A magnetic stirrer's motor hangs under the closed deck of a laboratory instrument. We need the piece that carries it.

- Deck side: two plastic posts point down, 56 mm apart, 6 mm across at their ends, each with a 2.3 mm hole for a tapping screw. The motor's axis lies midway between them.
- Motor side: a can 25 mm across comes up from below. Its face has a central boss 7 mm across and 2 mm high, and two M3 threads 17 mm apart and 5.5 mm deep, in line with the posts.
- A rotor 36 mm across turns on the shaft, between the posts.
- Load: 45 g of motor and about 42 g of rotor, so 0.9 N. The motor gives 2 W at 1,500 rpm.
- The rotor runs 1.5 mm under the deck and must not touch it.
- Air is 5 to 40 °C and often damp.
- Build rate: 1,000 a year.

A flat strip does this job, so I laser-cut it from 1.5 mm stainless steel 304. There is nothing to bend, and the cut edges need no coating in damp air.

It measures 68 x 26 mm. The length puts 6 mm of metal beyond each post screw's centre, and the width backs the whole 25 mm face of the motor.

Five holes lie on one line. The middle one is 7.2 mm and centres the motor's 7 mm boss. Two of 3.4 mm at 17 mm pitch take the motor's M3 screws, and two more at 56 mm take the screws into the posts. An M3 x 6 screw then reaches 4.5 mm into the 5.5 mm threads without bottoming.

The load is small. At the middle hole 18.8 mm of width is left, and 0.9 N x 56 / 4 = 12.6 N mm on 7 mm³ gives 1.8 MPa. The strip therefore hardly bends, and the rotor keeps its 1.5 mm gap.

The strip is symmetrical, so it can't be fitted the wrong way round.

CAD program (CadQuery, mm):

```python
"""Stirrer bracket."""

import cadquery as cq

SHEET = 1.5
GEAR_PITCH = 17
STIR_SPAN = 56
STIR_BRACKET = (68, 26)

STIR_HOLES = [(0, 0, 7.2)] + [(s * pitch / 2, 0, 3.4) for s in (-1, 1) for pitch in (GEAR_PITCH, STIR_SPAN)]

bracket = (
    cq.Workplane("XY")
    .box(*STIR_BRACKET, SHEET, centered=(True, True, False))
    .edges("|Z")
    .fillet(4)
)
for x, y, d in STIR_HOLES:
    bracket = bracket.cut(cq.Workplane("XY").center(x, y).circle(d / 2).extrude(SHEET))

result = bracket
```
